A small gear motor has to drive a fine spindle in line, and this piece joins the motor to the spindle's bearing housing. Measure from the top face of the bearing's outer ring, z = 0. The ring is 30 mm outside and 17.2 mm inside. Its 30 mm seat continues to z = 3.5, and an M32 x 1 internal thread runs from z = 5.5 to 25.

The spindle, 10 mm across with a 14 mm circlip just above the bearing, ends at z = 10. It has a 4 mm socket, 10 mm deep, and an M3 set screw at z = 5.5 that is tightened on the bench. The motor is 22 mm across with a 12 x 2 mm boss, a 4 x 12 mm shaft and four M2.5 threads on a 17 mm circle. The spindle pushes the bearing upward with up to 700 N. An instrument has four such drives, so eight are needed a year.

There is no flexible coupling here, so the two shafts must be in line by construction. A 29.97 mm skirt fits the bearing's own seat, and a 12.02 mm pilot takes the motor's boss. Both are turned in one chucking with the thread. The nominal plays allow an offset of only about 0.025 mm.

The skirt's end presses on the bearing's outer ring, so the piece also clamps the bearing and carries the thrust. That is under 3 MPa in the skirt, and the M32 thread is engaged over 18.5 mm.

The motor's face rests on a 5 mm web at z = 13. That puts 9 mm of shaft into the spindle's socket and leaves 1 mm between boss and spindle. A 3.4 mm side hole lets a key reach the set screw, and two small holes in the rim take a pin spanner.

Aluminium 6061 is strong enough and turns quickly.

The model, in FreeCAD:

```python
"""Motor carrier. Screws down on the spindle's bearing. Its skirt fits the bearing's seat and its pilot the motor's boss, so the two shafts are in line."""

import math
import FreeCAD as App
import Part
from FreeCAD import Vector

CLEAR = {2.5: 2.9, 3: 3.4, 4: 4.5, 5: 5.5, 6: 6.6, 8: 9}
EDGE = 0.5
THRUST_D = 30
THRUST_W = 9
SMALL_MOTOR = dict(d=22, gear=25, can=32, encoder=7, boss=12, boss_h=2, shaft=4, shaft_l=12, flat=3.5, flat_l=8, pcd=17, screw=2.5, deep=4)
PILOT_H = 4
Z_SPINDLE_BEARING = 705
Z_SPINDLE_SCREW = 719.5
CARRIER_THREAD, CARRIER_FLOOR, CARRIER_SKIRT, Z_CARRIER, Z_FINE_MOTOR = 32, 5, 5.5, Z_SPINDLE_BEARING + THRUST_W, 727
SKIRT_PLAY = 0.03
MOTOR_PLAY = 0.02
Z_PLATFORM = 735


def polar(r, angle, z=0):
    """A place on a circle."""
    a = math.radians(angle)
    return Vector(r * math.cos(a), r * math.sin(a), z)


def ring(pcd, count, z, start=0):
    return [polar(pcd / 2, start + 360 * k / count, z) for k in range(count)]


def half_section(*corners):
    """Half section of a turned piece from (diameter, z) corners; a third number chamfers that corner."""
    spots, points = [Vector(c[0] / 2, 0, c[1]) for c in corners], []
    for k, (corner, spot) in enumerate(zip(corners, spots)):
        beside = (spots[k - 1], spots[(k + 1) % len(spots)])
        points += [spot + (other - spot).normalize() * corner[2] for other in beside] if len(corner) > 2 else [spot]
    return Part.Face(Part.makePolygon(points + points[:1]))


def turned(*corners):
    return half_section(*corners).revolve(Vector(0, 0, 0), Vector(0, 0, 1), 360)


def hole(d, depth, spot):
    return Part.makeCylinder(d / 2, depth, spot, Vector(0, 0, -1))


def drill(d, depth):
    """What a drill with a 118 degree point takes away."""
    return turned((0, 0), (0, -depth - d / 2 / math.tan(math.radians(59))), (d, -depth), (d, 0))


CARRIER_H = Z_PLATFORM + PILOT_H - Z_CARRIER

pocket, pilot, face = SMALL_MOTOR["d"] + 0.4, SMALL_MOTOR["boss"] + MOTOR_PLAY, Z_FINE_MOTOR - Z_CARRIER
part = turned((pocket, 0), (THRUST_D - SKIRT_PLAY, 0, EDGE), (THRUST_D - SKIRT_PLAY, CARRIER_SKIRT), (CARRIER_THREAD, CARRIER_SKIRT + 1),
              (CARRIER_THREAD, CARRIER_H, EDGE), (pocket, CARRIER_H), (pocket, face), (pilot, face), (pilot, face - CARRIER_FLOOR), (pocket, face - CARRIER_FLOOR))
for spot in ring(SMALL_MOTOR["pcd"], 4, face, 45):
    part = part.cut(hole(2.7, CARRIER_FLOOR, spot))
for spot in ring((pocket + THRUST_D) / 2, 2, CARRIER_H):  # for a pin spanner
    part = part.cut(drill(2, 4).translated(spot))
# way in for the set screw
part = part.cut(Part.makeCylinder(CLEAR[3] / 2, CARRIER_THREAD, Vector(0, 0, Z_SPINDLE_SCREW - Z_CARRIER), Vector(1, 0, 0)))

result = part.removeSplitter()
Part.show(result)
```
